- One pinion is needed for two places in a spring-driven train, where it steps the speed up by 6 and then by 5. Two per product, 120 a year.
- Drivers: brass wheels of 72 teeth at 21.0 mm and 60 teeth at 18.0 mm centre distance. Module 0.5, 20°, 2 mm thick, cut with a profile shift of -0.3.
- Arbor: a ground seat 2.52 mm across and 3.5 long, ending at a 3 mm shoulder, which is the datum. The drivers lie 0 to 2 mm and 0.5 to 2.5 mm from it. The edges of seat and shoulder are broken by 0.1 mm.
- Each arbor floats 0.3 mm endways.
- Worst torque 25 N mm, with an overwound spring and a blocked train.
- Up to 180 rev/min, indoors.

72/6 and 60/5 both give 12 teeth, so one pinion serves both places.

Twelve teeth at 20° would be undercut by the hob. The shift that avoids it is (17 - 12)/17 = 0.29, so the teeth are shifted outward by 0.3. The wheels' -0.3 cancels that, and the centre distances stay standard. The shift also lifts the root circle to 5.05 mm, which leaves 1.27 mm of steel round the 2.5 mm bore for a press fit.

The width is 3 mm against wheels of 2. With both arbors floated apart, at least 1.7 mm stays in mesh.

At 25 N mm a tooth carries 25/3 = 8.3 N, some 30 to 35 MPa at the root. Free-cutting steel takes that unhardened and runs well on brass. The blank is turned and reamed, then hobbed. The bore has lead-ins of only 0.05 mm. Lead-ins of 0.3 mm would open its mouths to 3.1 mm, so the 3 mm shoulder would enter the bore, and the pinion would run about 0.15 mm past the datum. At 0.05 mm the mouths are 2.6 mm and seat on the shoulder, whose flat reaches out to 2.8 mm, and the broken end of the arbor's seat leads the pinion on. The arbor's designer is asked to undercut the corner between seat and shoulder, or to keep its radius within 0.05 mm, so that it clears the mouth.

The part in build123d (millimetres):

```python
"""Train pinion."""

import math
from build123d import *

def sin(angle):
    return math.sin(math.radians(angle))


def cos(angle):
    return math.cos(math.radians(angle))


def tan(angle):
    return math.tan(math.radians(angle))


def polar(radius, angle, centre=(0, 0)):
    return centre[0] + radius * cos(angle), centre[1] + radius * sin(angle)


ON_FLOOR = (Align.CENTER, Align.CENTER, Align.MIN)
LEAD_IN = 0.05  # small, so that the bore's mouths seat on the arbor's 3 mm shoulder
MODULE, PRESSURE_ANGLE, BACKLASH, SHIFT = 0.5, 20, 0.05, 0.3
PINION_TEETH = 12
PINION_T = 3
CROSSINGS = 5
SEAT_D = 2.5


def mouths(part, bore):
    """The edges at both ends of a bore."""
    return [edge for edge in part.edges().filter_by(GeomType.CIRCLE) if abs(edge.radius - bore / 2) < 0.001 and edge.is_closed]


def tip_radius(teeth, shift=0, helix=0):
    return MODULE * (teeth / cos(helix) / 2 + 1 + shift)


def gear_sketch(teeth, shift=0, helix=0):
    """Involute teeth, the first one on +x."""
    pitch, pressure = MODULE * teeth / cos(helix) / 2, math.atan(tan(PRESSURE_ANGLE) / cos(helix))
    base, tip = pitch * math.cos(pressure), tip_radius(teeth, shift, helix)
    root = tip - 2.25 * MODULE
    half = (math.pi / 2 + 2 * shift * tan(PRESSURE_ANGLE)) / teeth - BACKLASH / 2 / pitch + math.tan(pressure) - pressure
    start, edges = max(base, root), []
    flank = [(r, math.degrees(half - math.tan(math.acos(base / r)) + math.acos(base / r))) for r in (start, (start + tip) / 2, tip)]
    for k in range(teeth):
        turn = 360 * k / teeth
        up, down = ([polar(r, turn + side * a) for r, a in flank[::-side]] for side in (-1, 1))
        feet = polar(root, turn - flank[0][1]), polar(root, turn + flank[0][1])
        edges += [Edge.make_three_point_arc(*arc) for arc in (up, (up[-1], polar(tip, turn), down[0]), down, (feet[1], polar(root, turn + 180 / teeth), polar(root, turn + 360 / teeth - flank[0][1])))]
        if start > root:
            edges += [Edge.make_line(feet[0], up[0]), Edge.make_line(down[-1], feet[1])]
    return Face(Wire(edges))


def crossing(teeth):
    """The circle on which a wheel's lightening holes lie, and their diameter."""
    return round(MODULE * teeth * 0.28, 1), round(MODULE * teeth * 0.54) / 2


teeth = PINION_TEETH
shift = SHIFT
width = PINION_T
hub = None
bore = SEAT_D
crossed = False

with BuildPart() as gear:
    extrude(gear_sketch(teeth, shift), width)
    if hub:
        Cylinder(hub[0] / 2, hub[1], align=ON_FLOOR)
    Hole(bore / 2)
    chamfer(mouths(gear, bore), LEAD_IN)
    if crossed:
        with PolarLocations(crossing(teeth)[0], CROSSINGS):
            Hole(crossing(teeth)[1] / 2)

result = gear.part
```
